- Floor of a benchtop wire-cutting machine. It closes the case from below, carries two power supplies and stands on four feet.
- Datum: plate centre, x right, y rearward, mm.
- Case opening: 414 × 290.
- Case rails rest on top; M5 screws enter from below at x ±201, y −95, 0 and 95.
- Rubber feet, 38 across and 25 high: M6 bolts at x ±184, y ±123.
- 48 V supply on top: M4 screws from below at x −143 and 7, y 59 and 109.
- 24 V supply on top: M3 screws from below at x −67 and 7, y −49 and 13.
- Cable clips: M4 screws from above at (90, 46) and (152, 41).
- Welded earth studs at (175, 56), (95, −17) and (175, 1).
- Air for a 64 m³/h fan enters through the front third.
- Machine mass 35 kg; dry workshop.
- 500 a year.

Everything here is a flat pattern of holes, so I laser-cut it from S235 sheet and powder-coat it. No press tool pays at 500 a year. The earth studs are welded on before coating and masked down to the sheet: the mains earth runs through them, and powder on their threads or seats would insulate it.

The plate is 413 × 289 mm, which leaves 0.5 mm all round in the case. Its corners have a 3 mm radius.

I take 4 mm sheet because the two cable clips then screw straight into it: 4 mm holds more than five turns of M4, where 2 mm would hold fewer than three. The load is small, since each foot carries about 86 N and stands only 17 mm inside the line of the rail's screws.

All other screws pass through clearance holes: 5.5 mm for the rails, 6.6 mm for the feet, 4.5 and 3.4 mm for the supplies.

Air enters through 18 slots of 5 × 40 mm at y −95, together about 3,500 mm². They stay clear of feet, supplies and earth studs.

CAD program (CadQuery, mm):

```python
"""Base plate."""

import cadquery as cq

SIDES = (1, -1)  # inlet, outlet
CASE_W = 418
CASE_FRONT, CASE_BACK = 12, 306
SHEET = 2
BASE_T = 4
BASE_W, BASE_D = CASE_W - 2 * SHEET - 1, CASE_BACK - CASE_FRONT - 2 * SHEET - 1
RAIL = 12
RAIL_HOLES = (-95, 0, 95)
RAIL_X = CASE_W / 2 - SHEET - RAIL / 2
FEET = [(s * 184, y) for s in SIDES for y in (-123, 123)]  # from the middle of the base
MOTOR_SUPPLY_AT = (-68, 84)
MOTOR_SUPPLY_HOLES = [(x, y) for x in (-75, 75) for y in (-25, 25)]
LOGIC_SUPPLY_AT = (-30, -18)
LOGIC_SUPPLY_HOLES = [(x, y) for x in (-37, 37) for y in (-31, 31)]
BASE_CLIPS = [(90, 46), (152, 41)]  # M4: 48 V, motors
CLEAR = {3: 3.4, 4: 4.5, 5: 5.5, 6: 6.6}


def shifted(points, by):
    return [(x + by[0], y + by[1]) for x, y in points]


base = (
    cq.Workplane("XY")
    .box(BASE_W, BASE_D, BASE_T, centered=(True, True, False))
    .edges("|Z")
    .fillet(3)
    # air comes in under the mechanism
    .faces(">Z")
    .workplane(origin=(0, -95, BASE_T))
    .rarray(16, 1, 18, 1)
    .slot2D(40, 5, 90)
    .cutThruAll()
)

base = (
    base.faces(">Z")
    .workplane(origin=(0, 0, BASE_T))
    .pushPoints([(s * RAIL_X, y) for s in SIDES for y in RAIL_HOLES])
    .hole(CLEAR[5])
    .pushPoints(FEET)
    .hole(CLEAR[6])
    .pushPoints(shifted(MOTOR_SUPPLY_HOLES, MOTOR_SUPPLY_AT))
    .hole(CLEAR[4])
    .pushPoints(shifted(LOGIC_SUPPLY_HOLES, LOGIC_SUPPLY_AT))
    .hole(CLEAR[3])
    .pushPoints(BASE_CLIPS)
    .hole(4)
)

result = base
```
